Two folding propeller blades on a spraying drone pivot on M6 bolts 78 mm apart, and this part ties the bolts together above the blades, so that they are held at both ends. At each bolt it is drawn down on a 10 mm steel bush by a cap screw with a 10 mm head, while a disc spring of 20 mm outside diameter pushes up on it with 220 N at its outer edge. It takes about half of each blade's 2.1 kN outward pull at 3,140 rpm, against up to 1.3 kN of compression from the blades' lift; it should be light, it is wetted with chemicals, and we need 800 a year.

The bar works mostly in plain tension and compression, so it can be slim, and 7075-T6 milled from plate keeps it light. Bare, this alloy would pit in the spray chemicals, most of all against the steel bushes and screws, and cracks could start from the pits, so the bar is anodised and sealed after milling.

Its base is 3 mm thick and 16 mm wide, and widens to 24 mm round ends. The ends need that size because each spring bears at 20 mm diameter. A rib 12 mm wide and 2 mm high runs along the top from bolt to bolt. It stiffens the bar between the bolts, and the screws' 10 mm heads sit on it.

The weakest section is across a bolt hole: 24 × 3 plus 12 × 2, less 6.6 × 5, is 63 mm². Taken singly, 1.05 kN of pull gives 17 MPa there and 1.3 kN of compression 21 MPa, both far below the alloy's strength. The holes are 6.6 mm, so both bolts drop freely through the bar. The inner corners have 6 mm radii, to avoid notches in a part that is loaded on every flight.

The model, in CadQuery:

```python
"""Prop bar."""

import cadquery as cq

CLEAR = {3: 3.4, 4: 4.5, 5: 5.5, 6: 6.6}
HUB_END_D = 24
BLADE_PIVOT = 39
BAR_T, BAR_RIB_T, BAR_W, BAR_RIB_W = 3, 2, 16, 12
PIVOTS = [(-BLADE_PIVOT, 0), (BLADE_PIVOT, 0)]


def dog_bone(waist):
    return (
        cq.Workplane("XY")
        .pushPoints(PIVOTS)
        .circle(HUB_END_D / 2)
        .extrude(BAR_T)
        .union(cq.Workplane("XY").rect(2 * BLADE_PIVOT, waist).extrude(BAR_T))
        .edges("|Z")
        .filter(lambda e: abs(abs(e.Center().y) - waist / 2) < 0.01)
        .fillet(6)
    )


def bar_rib():
    return (
        cq.Workplane("XY")
        .slot2D(2 * BLADE_PIVOT + BAR_RIB_W, BAR_RIB_W)
        .extrude(BAR_T + BAR_RIB_T)
    )


bar = (
    dog_bone(BAR_W)
    .union(bar_rib())
    .faces(">Z")
    .workplane(origin=(0, 0, 0))
    .pushPoints(PIVOTS)
    .hole(CLEAR[6])
)

result = bar
```
